Between a servo motor and the hypoid pinion of a robot's forearm joint we need a first reduction of exactly 2:1. You design the driven gear; the motor's gear will be cut to match.

The two shafts are parallel, 69 mm apart. Yours is 17 across, with a parallel key 5 wide and 8 long. The gear sits between the shaft's 24 mm shoulder and a collar of the same size, 10 mm apart, and a nut clamps the stack. The room round your shaft is 98 across.

The motor turns at up to 3,000 rpm and gives 2.4 N m rated, about 4.4 N m at peak. It reverses all day, in grease. Play counts: a further 45:1 follows, and the load hangs 269 mm from the joint. We need 300 a year.

At 2:1 and 69 mm the pitch diameters are 92 and 46. Module 1 gives 92 teeth here and 46 on the motor. The outside is 94, which leaves 2 all round in the 98 room.

The peak tooth force is 4.4 / 0.023 = 191 N. Over a 10 mm face that bends the teeth at about 50 MPa, so strength is ample and wear decides. I take 16MnCr5, turned, hobbed, broached for the keyway and case-hardened. The bore is ground afterwards, because hardening moves it.

Backlash of 0.08 in the mesh is harmless: 0.08 / 46 / 45 × 269 is about 0.01 mm at the load.

The gear is a plain disc. Its flat sides take the clamping between shoulder and collar, and the bore has small chamfers so that it slides on.

The part in build123d (millimetres):

```python
"""J4 wheel."""

import math
from functools import cache
from typing import NamedTuple
from build123d import *

Z = Vector(0, 0, 1)


def polar(r, angle):
    return r * math.cos(math.radians(angle)), r * math.sin(math.radians(angle))


def polygon(points, plane=Plane.XY):
    return Face(Wire.make_polygon([plane.from_local_coords(p) for p in points]))


def half_section(profile):
    return polygon(profile, Plane.XZ)


def block(x, y, z):
    return Solid.make_box(x[1] - x[0], y[1] - y[0], z[1] - z[0], Plane((x[0], y[0], z[0])))


class Gear(NamedTuple):
    module: float
    teeth: int
    width: float
    bore: int
    key: int = 0

    @property
    def backlash(self):
        return 0.08 * self.module


def cutters(features):
    return [solid for feature in features for solid in feature.cutters()]


KEYWAY = {4: 1.8, 5: 2.3, 6: 2.8}  # depth in the hub by width, DIN 6885
J4_WHEEL = Gear(1, 92, 10, 17, 5)


def keyway(width, bore, start, end):
    return block((0, bore / 2 + KEYWAY[width]), (-width / 2, width / 2), (start, end))


def flank(module, teeth, backlash, low, high, steps=5):
    """An involute of 20 degrees from radius low to high: (radius, angle from the tooth's middle)."""
    pressure, pitch = math.radians(20), module * teeth / 2
    base, involute = pitch * math.cos(pressure), lambda a: math.tan(a) - a
    half = (math.pi * module / 2 - backlash) / (2 * pitch) + involute(pressure)
    radii = [low + (high - low) * k / (steps - 1) for k in range(steps)]
    return [(r, math.degrees(half - involute(math.acos(min(base / r, 1))))) for r in radii]


def spur_gear(gear, features=()):
    pitch, step = gear.module * gear.teeth / 2, 360 / gear.teeth
    root, side = pitch - 1.25 * gear.module, flank(gear.module, gear.teeth, gear.backlash / 2, pitch - 0.85 * gear.module, pitch + gear.module)
    foot, edges = min(side[0][1] + math.degrees(0.3 * gear.module / root), step / 2 - math.degrees(0.05 / root)), []
    for k in range(gear.teeth):
        rise, fall = ([polar(r, k * step + way * angle) for r, angle in [(root, foot), *side]] for way in (-1, 1))
        edges += [Edge.make_spline([Vector(p) for p in rise]), Edge.make_line(rise[-1], fall[-1]), Edge.make_spline([Vector(p) for p in fall[::-1]]), Edge.make_line(fall[0], polar(root, (k + 1) * step - foot))]
    with BuildPart() as wheel:
        extrude(Face(Wire(edges)), gear.width, dir=Z)
        revolve(half_section([(0, 0), *((gear.bore / 2 + 0.01 + c, z) for c, z in ((0.3, 0), (0, 0.3), (0, gear.width - 0.3), (0.3, gear.width))), (0, gear.width)]), Axis.Z, mode=Mode.SUBTRACT)
        add([keyway(gear.key, gear.bore, 0, gear.width)] if gear.key else cutters(features), mode=Mode.SUBTRACT)
    return wheel.part


@cache
def make_j4_wheel():
    return spur_gear(J4_WHEEL)


result = make_j4_wheel()
```
